Please design the upper pole of a thyristor capsule. It passes 1.7 kA and up to 44 kN from cooler to wafer stack, and houses the gate contact's spring and leads.

Heights run from the cooler's face, 85 mm across with a 3.5 mm pin standing 2.5 mm proud. A sealing sheet with an 84.2 mm bore has its outer face at 1.5 mm. At 11.2 mm the pole presses on a disc 39.6 mm across and a ring from 54.4 to 84 mm, both 2.8 mm molybdenum.

Gate parts fill the space between radii 20.1 and 26.9 mm. Their spring needs a flat seat 4.25 mm behind the pressing face. Twelve insulated leads, evenly spaced, run outwards from there. Each is 3 mm wide and lies between 1.45 and 2.3 mm behind the pressing face.

The joint to the sheet must be gas-tight. We build 5,000 capsules yearly.

Current, heat and a gas-tight furnace joint all point to oxygen-free copper. The body is turned: an 88 mm head, 1.5 mm thick, gives the sheet a shoulder, and the shank is 84 mm.

A ring groove between radii 20 and 27 mm, 4.25 mm deep, takes the gate parts, and its floor is the spring's seat. Twelve slots run from it to the rim. At 3.5 mm wide they leave 0.25 mm on each side of a lead. At 2.7 mm deep they leave 0.4 mm behind it. They are open at the rim, so a cutter runs straight out.

The slots cost contact area. Disc and ring still bear on 3,830 mm²: 44,000 N / 3,830 mm² = 11.5 MPa, which annealed copper carries. The molybdenum bridges the slots.

Both faces are lapped after brazing, then nickel-plated. The pin hole is 3.6 mm across and 3 mm deep.

The part in FreeCAD (millimetres):

```python
"""Cathode pole, the capsule's upper one, drawn upside down: the cooler's face is at z = 0, the pressing face on top."""

import FreeCAD as App
import Part
from FreeCAD import Vector

HEIGHT, FACE_D = 26, 85  # press-pack disc, pole face 85, 26 high, for a 3.5 centring pin
PIN_D, PIN_DEPTH = 3.6, 3
HEAD_D, HEAD_H, HEAD_CHAMFER = 88, 1.5, 0.8
POLE_D, ANODE_H = 84, 9.5
GROOVE_R, GROOVE_W, GROOVE_DEPTH = 23.5, 7, 4.25  # over the wafer's gate ring
SPOKES, SLOT_W, SLOT_DEPTH = 12, 3.5, 2.7  # passages for the gate lead
WAFER_T = 0.5
ANODE_BUFFER_T, CATHODE_BUFFER_T = 2, 2.8  # the cathode's spreads the pressure over the slots
WAFER_Z = ANODE_H + ANODE_BUFFER_T
BUFFER_Z = WAFER_Z + WAFER_T
CATHODE_H = HEIGHT - BUFFER_Z - CATHODE_BUFFER_T


def pole(height):
    """A copper pole, contact face at z = 0; the flange is brazed behind its head."""
    points = [(PIN_D / 2, 0), (FACE_D / 2, 0), (HEAD_D / 2, HEAD_CHAMFER), (HEAD_D / 2, HEAD_H), (POLE_D / 2, HEAD_H),
              (POLE_D / 2, height), (0, height), (0, PIN_DEPTH + 0.3 * PIN_D), (PIN_D / 2, PIN_DEPTH)]
    profile = Part.makePolygon([Vector(x, 0, z) for x, z in points + points[:1]])
    return Part.Face(profile).revolve(Vector(0, 0, 0), Vector(0, 0, 1), 360)


part = pole(CATHODE_H)

groove_base = Vector(0, 0, CATHODE_H - GROOVE_DEPTH)
groove = Part.makeCylinder(GROOVE_R + GROOVE_W / 2, GROOVE_DEPTH, groove_base)
groove = groove.cut(Part.makeCylinder(GROOVE_R - GROOVE_W / 2, GROOVE_DEPTH, groove_base))
part = part.cut(groove)

slot = Part.makeBox(POLE_D / 2, SLOT_W, SLOT_DEPTH, Vector(GROOVE_R, -SLOT_W / 2, CATHODE_H - SLOT_DEPTH))
for i in range(SPOKES):
    part = part.cut(slot.rotated(Vector(0, 0, 0), Vector(0, 0, 1), i * 360 / SPOKES))

result = part.removeSplitter()
Part.show(result)
```
